This horizontal plate closes the lower half of a polisher's C-shaped frame and carries the slurry basin. Positions are from the platen's axis, x to the right and y to the rear.

- Side plates: inner faces at x = ±347.7 mm, front edges at y = −335 mm. The column's front wall stands at y = 479.9 mm.
- The plate keeps the side plates square to each other. The platen's thrust bypasses it; it bears only the basin and the guard on top.
- Basin: floor ring with a 424 mm bore, held by six M8 screws on a 464 mm circle, the first on the x axis. They reach 16.1 mm below the plate's top.
- A 414 mm bearing clamp ring is lowered through the middle and stays there, level with the plate.
- A 38.1 mm drain tube passes at (281, −281).
- Below, a bearing seat of 315 mm radius begins 33.1 mm under the plate's top.
- Forty a year.

The plate must brace two side plates and give the basin a firm, threaded seat. I make it from 19.05 mm S235, laser cut to 695.4 × 814.9 mm, and weld it in along both sides and the rear.

The thickness follows from the screws and the room below. M8 screws that reach 16.1 mm down get a full two diameters of thread and don't come out underneath, and 14 mm stays free above the bearing seat.

The middle hole is 424 mm, as in the basin's floor, and leaves 5 mm all round the clamp ring. Between the hole and each side plate 136 mm of steel remains to hold the frame square. The drain hole is 50 mm and clears the 38.1 mm tube by 6 mm all round.

The six M8 holes are tapped after welding and stress relief, when the frame no longer moves.

CAD program (FreeCAD, mm):

```python
"""Deck plate."""

import math
import FreeCAD as App
import Part
from FreeCAD import Vector

HALF_W = 375
FRONT = -360
COLUMN = 478  # face of the column
SHEET = 1.9  # all cladding; the inner bend radius is one thickness
SKIN_IN = HALF_W - SHEET
CHEEK = 25.4
CHEEK_IN = SKIN_IN - CHEEK
DOOR_ROOM = 25  # from a door's face to the cheek's edge
FRAME_FRONT = FRONT + DOOR_ROOM
DECK_T, DECK_HOLE = 19.05, 424
BULKHEAD_Y = COLUMN + SHEET
BASIN_SCREW_R = 232
DRAIN_AT = (281, -281)
CENTRE = [(0, 0)]


def polar(radius, angle):
    return radius * math.cos(math.radians(angle)), radius * math.sin(math.radians(angle))


def bolt_circle(radius, count, start=0):
    return [polar(radius, start + 360 * k / count) for k in range(count)]


def holes(shape, places, diameter, start, end):
    return shape.cut([Part.makeCylinder(diameter / 2, end - start, Vector(x, y, start)) for x, y in places])


def block(x0, x1, y0, y1, z0, z1):
    return Part.makeBox(x1 - x0, y1 - y0, z1 - z0, Vector(x0, y0, z0))


plate = block(-CHEEK_IN, CHEEK_IN, FRAME_FRONT, BULKHEAD_Y, 0, DECK_T)
plate = holes(plate, CENTRE, DECK_HOLE, 0, DECK_T)
plate = holes(plate, [DRAIN_AT], 50, 0, DECK_T)
plate = holes(plate, bolt_circle(BASIN_SCREW_R, 6), 8, 0, DECK_T)

result = plate
Part.show(result)
```
